In a tiny linear servo, a gear turns this screw at 15,600 rpm and a nut travels along it. Distances are in mm from the front bearing's gear-side face, positive toward the tail.

- Front bearing: bore 1.0, inner ring 1.6 across, from 0 to 1.0. It takes all thrust, 4.6 N either way.
- A ring of 0.8 bore, from −0.65 to 0, is pressed on to clamp that bearing.
- Gear: blind bore 0.68 ± 0.03, from −1.7 to −0.65; stall torque 0.9 mN·m.
- Nut: M1 × 0.25 right-hand, 3.9 long, working between 1.6 and 15.8, its load 2.25 off the axis. The screw enters it tail first.
- Tail bearing: bore 1.0, from 16.4 to 17.4. A sleeve of 0.7 bore, from 16.15 to 18.8, fills it.
- The tip must be reachable by an anvil while the gear is pressed on with 25 N.
- Damp air; 50,000 a year.

At 50,000 a year, heading from wire beats turning a slender 21.55 mm shaft, and a rolled thread is smooth under the nut. 304 stainless resists the damp.

The wire is 0.84 mm, the size on which an M1 × 0.25 thread rolls up. A 1.5 × 0.3 mm flange is headed behind the front bearing. The journal is 0.99 mm across and 0.95 mm long, 0.05 mm shorter than the bearing, so the pressed ring clamps the bearing and not a step. Knurled seats of 0.84 and 0.7 mm hold the ring and the gear. Over the crests the knurls measure 0.88 and 0.76 mm, so the second grips even the gear's widest bore, 0.71 mm, and still passes through the ring.

The tail is 0.68 mm and passes through the nut's roughly 0.73 mm minor diameter. The last turn of thread is a cone that leads into the nut. The tip stands 1.1 mm beyond the sleeve for the anvil. At stall, 4.6 × 2.25/16.4 = 0.63 N at 11.4 mm bends the 0.69 mm core to 220 MPa, which cold-worked 304 takes.

The part in build123d (millimetres):

```python
"""Leadscrew, along z from its gear end toward the tail.

The front bearing's gear-side face is at z = 1.65; on the scale of the Y values below it is at -0.35.
"""

from build123d import *

GEAR_FACE_Y = -2.45
GEAR_FLOOR = 0.4
LEAD_IN = 0.1
STROKE, OVERRUN = 9.1, 0.6  # the walls lie further out than the 0.5 that the slider coasts when braked from full speed
SLIDER_L = 3.9
SLOT_L = STROKE + 2 * OVERRUN + SLIDER_L
END_WALL = 1.6
FRAME_Y0 = -0.35
SLOT_Y0 = FRAME_Y0 + END_WALL
SLOT_Y1 = SLOT_Y0 + SLOT_L
FRAME_Y1 = SLOT_Y1 + END_WALL
BEARING_BORE = 1.0
BEARING_W = 1.0
JOURNAL_D = BEARING_BORE - 0.01
RING_L = 0.65
RING_Y = FRAME_Y0 - RING_L
COLLAR_BORE = 0.7
SPIGOT_L, BOND_GAP = 1.65, 0.02
TAIL_FLOAT = 0.4  # damp and 40 K of heat lengthen the frame by 0.17
COLLAR_Y = FRAME_Y1 + TAIL_FLOAT
THREAD_D, LEAD = 1.0, 0.25
BLANK_D = 0.84  # the wire on which the thread is rolled
GEAR_SEAT_D, RING_SEAT_D = 0.7, BLANK_D
JOURNAL_L = BEARING_W - 0.05  # short, so that the ring clamps the bearing
FLANGE_D, FLANGE_T = 1.5, 0.3
TAIL_D = COLLAR_BORE - BOND_GAP  # plain and ground
BODY_L = 22.0  # from the gear's face to the screw's tip
SCREW_Y0 = GEAR_FACE_Y + GEAR_FLOOR + 0.05
SCREW_L = GEAR_FACE_Y + BODY_L - SCREW_Y0
RING_Z, FLANGE_Z, TAIL_Z = (y - SCREW_Y0 for y in (RING_Y, FRAME_Y0 + BEARING_W, COLLAR_Y - SPIGOT_L))
JOURNAL_Z = FLANGE_Z - JOURNAL_L
THREAD_Z0, THREAD_Z1 = FLANGE_Z + FLANGE_T + 1.5 * LEAD, TAIL_Z - LEAD  # its last turn is a cone, which leads into the nut
FROM_BASE = (Align.CENTER, Align.CENTER, Align.MIN)

# the seats of the gear and the lock ring have a rolled knurl, 0.76 and 0.88 over the crests; drawn smooth
steps = [(GEAR_SEAT_D, 0), (RING_SEAT_D, RING_Z), (JOURNAL_D, JOURNAL_Z), (FLANGE_D, FLANGE_Z), (BLANK_D, FLANGE_Z + FLANGE_T), (THREAD_D, THREAD_Z0), (TAIL_D, THREAD_Z1)]
with BuildPart() as screw:
    for (d, z0), z1 in zip(steps, [z for d, z in steps[1:]] + [SCREW_L]):
        with Locations((0, 0, z0)):
            Cylinder(d / 2, z1 - z0, align=FROM_BASE)
    with Locations((0, 0, THREAD_Z1)):
        Cone(THREAD_D / 2, TAIL_D / 2, TAIL_Z - THREAD_Z1, align=FROM_BASE)
    chamfer(screw.edges().group_by(Axis.Z)[0] + screw.edges().group_by(Axis.Z)[-1], LEAD_IN)
    for z in (RING_Z, JOURNAL_Z):
        chamfer(screw.edges().filter_by_position(Axis.Z, z - 0.01, z + 0.01).sort_by(SortBy.LENGTH)[-1], LEAD_IN / 3)

result = screw.part
```
